- Where a user's robot link meets the servo: the link bolts on with four M3 screws on a 21 mm circle.
- Datum: the face that the link lies on.
- Shaft: 5.97 mm, steel, its end 1 mm below that face. A flat, 2.5 mm from the axis, runs 12 mm down from the end and finishes in a shoulder.
- Room: 27 mm from the link's face down to the servo's mounting face.
- Must come off with hand tools.
- Loads: 5.9 N m starting and holding, 0.8 N m running, 59 N sideways at the face.
- Indoors, handled and in view; 5,000 a year.

A flange 28 mm across leaves 2 mm of metal outside the M3 threads, and its 3 mm thickness is their depth. Below it a boss, 15 mm across and 11.5 mm long, grips the shaft. The part is turned from 6061-T6, which is light and taps well, and anodised because it is handled.

The bore is a D that fits the flat with 0.02 mm to spare and stops on its shoulder, so the height sets itself. An M4 set screw presses on the flat and sits midway between two flange holes, clear of the link's screws.

The flat is the weak spot. The screw's hole leaves 8 mm of it, and 5.9 N m there means about 550 MPa, twice the aluminium's yield. The set screw has to share the torque, so the joint must be tested at the peak. At 0.8 N m the pressure is only about 75 MPa.

The model, in build123d:

```python
"""Hub.

The boss's lower end is z = 0, and the face that the link lies on is z = 14.5.
LID_TOP, SHAFT_TOP and HUB_Z count from the underside of the servo's case.
"""

from build123d import *

CASE_H = 18
LID_T = 2
LID_BOSS_H = 1.7
LID_TOP = CASE_H + LID_T + LID_BOSS_H
SHAFT_D = 6
SHAFT_TOP = LID_TOP + 26
FLAT_L, FLAT_ACROSS = 12, 5.5  # 6 mm D shaft
HUB_D, HUB_T, HUB_BOSS_D, HUB_BOSS_L, HUB_CHAMFER = 28, 3, 15, 11.5, 0.4
HUB_HOLES = 4
HUB_HOLE_ANGLE = 45
HUB_PCD = 21
HUB_THREAD = 3
HUB_MOUTH = 3.8
SET_THREAD = 4
SET_MOUTH = 4.8
SET_Z = HUB_BOSS_L / 2
HUB_Z = SHAFT_TOP + 1 - HUB_T - HUB_BOSS_L
HUB_FLAT, HUB_FLAT_Z = FLAT_ACROSS - SHAFT_D / 2 + 0.02, SHAFT_TOP - FLAT_L - HUB_Z  # the bore is a D along the shaft's flat
UP = (Align.CENTER, Align.CENTER, Align.MIN)

with BuildPart() as hub:
    Cylinder(HUB_BOSS_D / 2, HUB_BOSS_L, align=UP)
    with Locations((0, 0, HUB_BOSS_L)):
        Cylinder(HUB_D / 2, HUB_T, align=UP)
    Cylinder(SHAFT_D / 2, HUB_BOSS_L + HUB_T, align=UP, mode=Mode.SUBTRACT)
    rims = hub.edges().filter_by(GeomType.CIRCLE)
    chamfer([e for e in rims if e.radius > HUB_BOSS_D / 2 + 1 or abs(e.center().Z - HUB_BOSS_L) > 1], HUB_CHAMFER)
    with Locations((HUB_FLAT + 1, 0, HUB_FLAT_Z)):  # drives on the shaft's flat, and stops on its shoulder
        Box(2, SHAFT_D, FLAT_L, align=UP)
    with Locations((0, 0, HUB_BOSS_L + HUB_T)):
        with PolarLocations(HUB_PCD / 2, HUB_HOLES, HUB_HOLE_ANGLE):
            CounterSinkHole(HUB_THREAD / 2, HUB_MOUTH / 2, HUB_T, 90)
    with Locations(Location((HUB_BOSS_D / 2, 0, SET_Z), (0, 90, 0))):
        CounterSinkHole(SET_THREAD / 2, SET_MOUTH / 2, HUB_BOSS_D / 2, 90)

result = hub.part
```
